- Carries two gearmotors that pull a robotic hand's tendons, guides their two sliding links, and leads five tendons toward the digits.
- Datum in the palm: X toward the wrist, Y toward the back, Z toward the thumb.
- Motors: 12 x 10 x 24 mm, axes at Y = 3.5, Z = 2 and -19; front faces at X = -4.5, each with two M1.6 holes 9 mm apart.
- Links: 7 x 10 x 3.4 mm, centred at Y = -5.2, Z = 6.2 and -14.9; their ends toward the fingers travel from X = -16.5 to 1.5.
- Tendon tubes, 2 mm outside, lead to (-42, -4, 33), (-40, -4, 13), (-38, -4, -9), (-36, -4, -30) and the thumb's eye at (-17, -8, 29).
- Deck at Y = 9, with screws at X = -23 and -12, Z = -8.5.
- Separators: one for each drive, with the sheave and pulley that lead its strings back to the link. Each bears on the front with two prongs, 6.7 to 9 mm to either side of the motor's axis; its thrust bearing begins at X = 4.8, and its wall at X = 8.5 is the link's other stop.
- Each drive pushes 101 N toward -X on the front; a frame bar at X = -30 takes it.
- 10 a year.

Five curved tunnels, two motor pockets and two slides have to keep their places relative to each other. One sintered PA12 piece does that, and ten a year would not justify tooling.

The motors lie in pockets 12.3 mm wide and screw against a 1.6 mm front wall. Above each pocket's roof runs a link's channel, 10.5 x 3.9 mm, which leaves 0.25 mm on every side. It is closed toward the palm, so that a link can't lift, except for a 9 mm window where the lines are tied.

Ahead of the channels a plate widens to about 62 mm. Through it the tubes' 2.2 mm tunnels turn in round bends of 9 mm radius, 7 mm for the thumb. Each starts at a shoulder with a 1.3 mm hole, which keeps the tube from following its tendon.

The plate ends at X = -30 against the frame's bar. The bar takes the drives' push, at most 202 N, as compression.

The tendons turn in the plate and pull on it too, so the two deck screws do more than locate the piece. The worst is the thumb's, which leaves toward the wrist. When it alone takes its drive's 101 N, it pulls the plate off the bar, 59 mm from the plate's other end. The screws, 24 mm from that end, then hold 101 x 59 / 24 = 248 N. At 124 N each, a 2.2 mm screw presses on the 2 mm deck with 28 N/mm², and PA12 yields at about 45. The deck's holes are slots along X, and drawing the screws tight isn't enough to hold the piece in them: at a friction of 0.3, 124 N takes 124 / 0.3 = 413 N of clamping, more than such a screw keeps in PA12. The separators' screws help, but stand in slots too. So the piece can slip by some 0.4 mm at its screws, and 0.4 x 59 / 24 = 1 mm at the thumb's tendon, before they bear. To prevent that, the slots must be filled with epoxy round the waxed screws while the piece lies against the bar.

CAD program (FreeCAD, mm):

```python
"""Motor bracket. Pockets for both gearmotors, on its roof the links' tracks, and the plate through which the tendons fan out."""

import math

import FreeCAD as App
import Part
from FreeCAD import Vector

GAP = 0.25
DECK_Y = 9
PILOT_D = 1.8
FINGERS = {  # knuckle X, Z, spread, roll, shortening of the tip
    "index": (-61, 37.5, 11, -9, 0), "middle": (-60, 12.5, -1, 0, 0), "ring": (-58, -10.8, -6, 2, 0), "little": (-55, -34, -12, 3, 5)}
ROOT_END = -19.5
TENDON_D = 0.35
TENDON_HOLE = 1.5
TENDON_ROOT = -4
THUMB_AT, THUMB_SLANT = (3.5, -8, 33.3), 13
EYE_Z = -21
EYE_THICK = 3
EYELET_LONG = 1.5
MOTOR_WIDE = 12
MOTOR_HIGH = 10
MOTOR_HOLES = 9
LANES = (2, -19)
DRIVE_Y = 3.5
MOTOR_FACE = -4.5
TWIST_FROM = 4.8
BRACKET_WALL, BRACKET_FROM, BRACKET_SCREWS = 1.6, -30, (-23, -12)
BEARING_HIGH = 4.5
BEARING_SINK = 0.8
SEPARATOR_WIDE = 13.4
FOOT_THICK = 5
PRONG_WIDE = 2.3
LINK_LONG = 7
LINK_WIDE = 10
LINK_THICK = 3.4
LINK_RANGE = (-12, 6)
EYE_PITCH = 3
TRACK_WALL = 1.2
TRACK_WINDOW = 9  # the track is open for so long from its open stop, for tying the lines to the link
POCKET_HALF, POCKET_WALL = MOTOR_WIDE / 2 + 0.15, 1.3
ROOF, BRACKET_FRONT = DRIVE_Y - MOTOR_HIGH / 2 - 0.1 - BRACKET_WALL, MOTOR_FACE + BRACKET_WALL
PULLEY_ASIDE = 8
PULLEY_D = 7
RUN_Y, RUN_Z = ROOF - GAP - LINK_THICK / 2, PULLEY_ASIDE - PULLEY_D / 2 - TENDON_D  # the straight run from the sheave past the pulley to the link
STOP_X = TWIST_FROM + BEARING_HIGH - BEARING_SINK
LINK_X = STOP_X - LINK_LONG / 2 - LINK_RANGE[1]
GUIDE_X = LINK_X - LINK_LONG / 2 + LINK_RANGE[0]
LINER_D = 2
LINER_PLAY = 0.2
LINER_SHOULDER = 1
FAN_R = 9
THUMB_FAN_R = 7
FAN = {  # drive, place of its liner beside the strings' line in eye pitches, X of the first bend, and how far behind the root the second lies
    "index": (0, -0.5, -25.5, 6.5), "middle": (1, 1, -23.5, 6.3), "ring": (1, 0, -21.5, 4), "little": (1, -1, -22.5, 4.5)}
THUMB_FAN = (0, 0.5, -25, 8.3)  # thumb and index share their link's middle eye, so that neither can cock it
FAN_PLATE = [(GUIDE_X, -22.5), (-20, -22.5), (BRACKET_FROM, -32.5), (BRACKET_FROM, 30), (-20, 30), (GUIDE_X, 15)]
FAN_TOP = -7.6
FAN_RISE = [(-10.3, 25), (-7.6, 11)]
THUMB = App.Placement(Vector(*THUMB_AT), App.Rotation(Vector(0, 1, 0), 90 - THUMB_SLANT))  # Z along the swing axis
FAR = 200


def pad(x, y, z):
    """A rectangular pad or pocket between two values on each axis."""
    low, size = [min(v) for v in (x, y, z)], [abs(v[1] - v[0]) for v in (x, y, z)]
    return Part.makeBox(*size, Vector(*low))


def bore(part, a, b, d, lead=0.0):
    """A hole from a to b, with a lead-in chamfer at a."""
    a, way = Vector(a), Vector(b) - Vector(a)
    part = part.cut(Part.makeCylinder(d / 2, way.Length, a, way))
    if lead:
        part = part.cut(Part.makeCone(d / 2 + lead, d / 2 - lead, 2 * lead, a, way))
    return part


def prism(points, way):
    """A prism over an outline."""
    return Part.Face(Part.makePolygon(points + points[:1])).extrude(way)


def root_place(finger):
    """At the knuckle: X along the root toward the finger, Z toward the back of the hand."""
    x, z, spread, roll, _ = FINGERS[finger]
    axes = App.Rotation(Vector(-1, 0, 0), Vector(0, 0, 1), Vector(0, 1, 0), "ZXY")
    turn = App.Rotation(Vector(0, 0, 1), spread) * App.Rotation(Vector(1, 0, 0), roll)
    return App.Placement(Vector(x, 0, z), axes * turn)


EYE_FACE = EYE_Z + EYE_THICK / 2
MID_LANE = sum(LANES) / 2


def round_bends(points, radius):
    """A wire through the points, with round bends at its corners."""
    edges, start = [], points[0]
    for before, corner, after in zip(points, points[1:], points[2:]):
        back, on = (before - corner).normalize(), (after - corner).normalize()
        half = back.getAngle(on) / 2
        reach = radius / math.tan(half)
        a, b = corner + back * reach, corner + on * reach
        middle = corner + (back + on).normalize() * (radius / math.sin(half) - radius)
        edges += [Part.LineSegment(start, a).toShape(), Part.Arc(a, middle, b).toShape()]
        start = b
    edges.append(Part.LineSegment(start, points[-1]).toShape())
    return Part.Wire(edges)


def tube(path, start, way, d):
    """A round bar along a path."""
    profile = Part.Wire(Part.Circle(start, way, d / 2).toShape())
    return path.makePipeShell([profile], True, False)


def liner_path(digit):
    """A tendon's way in two round bends from its link's track to a finger's root, or to the eye on the thumb's swing axis.
    Gives its corners and the radius of its bends."""
    lane, eye, x, behind = FAN.get(digit, THUMB_FAN)
    z = LANES[lane] + RUN_Z + EYE_PITCH * eye
    if digit in FAN:
        place, radius = root_place(digit), FAN_R
        end, bend = Vector(ROOT_END - GAP, 0, TENDON_ROOT), Vector(ROOT_END - GAP - behind, 0, TENDON_ROOT)
    else:
        place, radius = THUMB, THUMB_FAN_R
        end, bend = Vector(0, 0, EYE_FACE - EYELET_LONG), Vector(0, 0, EYE_FACE - EYELET_LONG - behind)
    return [Vector(GUIDE_X - LINER_SHOULDER, RUN_Y, z), Vector(x, RUN_Y, z), place.multVec(bend), place.multVec(end)], radius


def liner_room(points, radius):
    """The tunnel for a liner."""
    return tube(round_bends(points, radius), points[0], points[1] - points[0], LINER_D + LINER_PLAY)


LIP = ROOF - LINK_THICK - 2 * GAP
TRACK_X, TRACK_HALF = (GUIDE_X, STOP_X - 2 * GAP), LINK_WIDE / 2 + GAP
PRONG_TO = SEPARATOR_WIDE / 2 + PRONG_WIDE


def link_track():
    """A link's track: a channel, whose web ties its two walls together where they stand beyond the roof, and a rail as far as the thrust bearing.
    The separator's prong is the other rail."""
    half = TRACK_HALF
    track = pad(TRACK_X, (LIP - TRACK_WALL, ROOF), (RUN_Z - half - 2 * TRACK_WALL, RUN_Z + half + TRACK_WALL))
    track = track.cut(pad(TRACK_X, (LIP, ROOF), (RUN_Z - half, RUN_Z + half)))
    window = pad((GUIDE_X, GUIDE_X + TRACK_WINDOW), (LIP - TRACK_WALL, LIP), (RUN_Z - half + TRACK_WALL, RUN_Z + half - TRACK_WALL))
    window = window.makeFillet(1, [e for e in window.Edges if e.BoundBox.YLength > TRACK_WALL / 2])
    track = track.cut(window)
    return track.fuse([
        pad((BRACKET_FRONT, TWIST_FROM - 2 * GAP), (ROOF, ROOF + TRACK_WALL), (RUN_Z - half - TRACK_WALL, RUN_Z - half + TRACK_WALL)),
        pad((GUIDE_X, BRACKET_FRONT), (ROOF, ROOF + BRACKET_WALL), (0, RUN_Z + half + TRACK_WALL)),
    ]).removeSplitter()


track, under, (high, low) = link_track(), ROOF + BRACKET_WALL, FAN_RISE
section = [(under, -FAR), (under, FAR), (high[0], FAR), high, low, (FAN_TOP, -FAR)]
fan = prism([Vector(0, y, z) for y, z in section], Vector(BRACKET_FROM, 0, 0))
fan = fan.common(prism([Vector(x, -FAR, z) for x, z in FAN_PLATE], Vector(0, 2 * FAR, 0)))

bracket = pad((BRACKET_FROM, BRACKET_FRONT), (DECK_Y - FOOT_THICK, DECK_Y), LANES)
for z in LANES:
    bracket = bracket.fuse([
        pad((BRACKET_FROM, BRACKET_FRONT), (ROOF, DECK_Y), (z - POCKET_HALF - POCKET_WALL, z + POCKET_HALF + POCKET_WALL)),
        pad((BRACKET_FRONT - 4, BRACKET_FRONT), (ROOF, DECK_Y), (z - PRONG_TO, z + PRONG_TO)),
    ]).removeSplitter()
    bracket = bracket.cut(pad((BRACKET_FROM, MOTOR_FACE), (under, DECK_Y), (z - POCKET_HALF, z + POCKET_HALF)))
    bracket = bore(bracket, (MOTOR_FACE, DRIVE_Y, z), (BRACKET_FRONT, DRIVE_Y, z), 4.2, 0.3)
    for side in (1, -1):
        hole_z = z + side * MOTOR_HOLES / 2
        bracket = bore(bracket, (MOTOR_FACE, DRIVE_Y, hole_z), (BRACKET_FRONT, DRIVE_Y, hole_z), 1.8)
    bracket = bracket.fuse(track.translated(Vector(0, 0, z))).removeSplitter()
bar = pad(TRACK_X, (LIP - TRACK_WALL, ROOF), (LANES[1] + RUN_Z + TRACK_HALF, LANES[0] + RUN_Z - TRACK_HALF))  # a bar between the tracks backs their walls
bracket = bracket.fuse(bar).removeSplitter()
bracket = bracket.fuse(fan).removeSplitter()
for digit in (*FAN, "thumb"):
    points, radius = liner_path(digit)
    bracket = bracket.cut(liner_room(points, radius))
    bracket = bore(bracket, points[0] + Vector(LINER_SHOULDER, 0, 0), points[0], TENDON_HOLE - 0.2)
mouth = EYE_FACE - EYE_THICK - 1  # a funnel leads the thumb's liner in from the frame's fin
liner_r = (LINER_D + LINER_PLAY) / 2
funnel = Part.makeCone(liner_r + 0.5, liner_r - 0.5, 1, Vector(0, 0, mouth), Vector(0, 0, -1))
bracket = bracket.cut(funnel.transformed(THUMB.toMatrix()))
for x in BRACKET_SCREWS:
    bracket = bore(bracket, (x, DECK_Y, MID_LANE), (x, DECK_Y - FOOT_THICK, MID_LANE), PILOT_D)

result = bracket.removeSplitter()
Part.show(result)
```
